When a gantry carriage overruns, this block meets two fixed steel pins and passes the blow to two polyurethane tubes behind it, 2 kN in all over a stroke of 14 mm. It slides in a channel 30.4 mm wide and 9 mm deep in the carriage's underside, with the rail's top 2 mm below that underside; the pins are 4.5 mm across and 14 mm long, with ends rounded by 1 mm, and stand 12 mm either side of the channel's middle, 6 mm above the underside. The tubes, 10 mm across, sit on two fixed M4 cap screws 6 mm either side and 3.6 mm above the underside, and these screws also keep the block from falling out. The yearly need is 1,800.

The block fills its channel: 30 mm wide with 0.2 mm of play at each side, and 10.4 mm high, from 1.6 mm below the carriage's underside to 0.2 mm short of the channel's roof. That height backs the whole 10 mm of each tube and still clears the rail by 0.4 mm.

Each pin brings 1 kN on the 2.5 mm flat of its rounded end, or 1,000 / 4.9 = 204 MPa. 6061-T6 stands that without yielding. I mill it from flat bar and anodise it black.

The block slides on the screws through 4.5 mm holes. Their heads sit in counterbores 5 mm deep, 1 mm below the face, so that at full stroke they stop 1 mm short of the wall that the pins stand on. As it is pushed in, the fixed heads come out between the pins. At full stroke they stand 13 mm proud beside pins 14 mm long, and pass them with 0.7 mm to spare. The 8.5 mm thickness leaves 3.5 mm of metal under the heads.

CAD program (build123d, mm):

```python
"""Striker. Meets the buffer pins, and slides on its two screws into the carriage, against the cushions.
Here y runs up from the carriage's underside, x from the channel's middle, and z toward the pins."""

from build123d import *

CLEAR = {3: 3.4, 4: 4.5, 5: 5.5, 6: 6.6}
COUNTERBORE = {3: 6, 4: 7.5, 5: 10, 6: 11}


def grid(xs, ys):
    return [(x, y) for x in xs for y in ys]


def both(v):
    return (-v, v)


def rectangle(x0, x1, y0, y1, r=0):
    """Corners (x, y, radius), anticlockwise."""
    return [(x0, y0, r), (x1, y0, r), (x1, y1, r), (x0, y1, r)]


BELT_W = 30
CHANNEL_DEEP = 9
STRIKER_T = 8.5
STRIKER_SINK = 5
STRIKER_OUTLINE = rectangle(*both(BELT_W / 2), -1.6, CHANNEL_DEEP - 0.2, 0.5)
CUSHIONS = grid(both(6), [3.6])
HIGH = (Align.CENTER, Align.CENTER, Align.MAX)


def outline(corners, plane=Plane.XY):
    """A sketch through corners (x, y, radius)."""
    with BuildSketch() as flat:
        Polygon(*[c[:2] for c in corners], align=None)
        for x, y, r in corners:
            if r:
                fillet(flat.vertices().sort_by_distance((x, y, 0))[0], r)
    return plane * flat.sketch


def prism(corners, start, end, plane=Plane.XY, mode=Mode.ADD):
    extrude(outline(corners, plane.offset(start)), end - start, dir=plane.z_dir, mode=mode)


def mouths(side, level, points):
    """Places on the face at that level which looks toward side ("+Z", "-X" ...); points give the other two coordinates in order."""
    k = "XYZ".index(side[1])
    normal = [float(side[0] + "1") * (i == k) for i in range(3)]
    return [Plane((*p[:k], level, *p[k:]), z_dir=normal).location for p in points]


def drilled(places, d, depth):
    with Locations(*places):
        Cylinder(d / 2, depth, align=HIGH, mode=Mode.SUBTRACT)


def counterbored(places, m, sink, depth):
    drilled(places, CLEAR[m], depth)
    drilled(places, COUNTERBORE[m], sink)


with BuildPart() as striker:
    prism(STRIKER_OUTLINE, 0, STRIKER_T)
    counterbored(mouths("+Z", STRIKER_T, CUSHIONS), 4, STRIKER_SINK, STRIKER_T)

result = striker.part
```
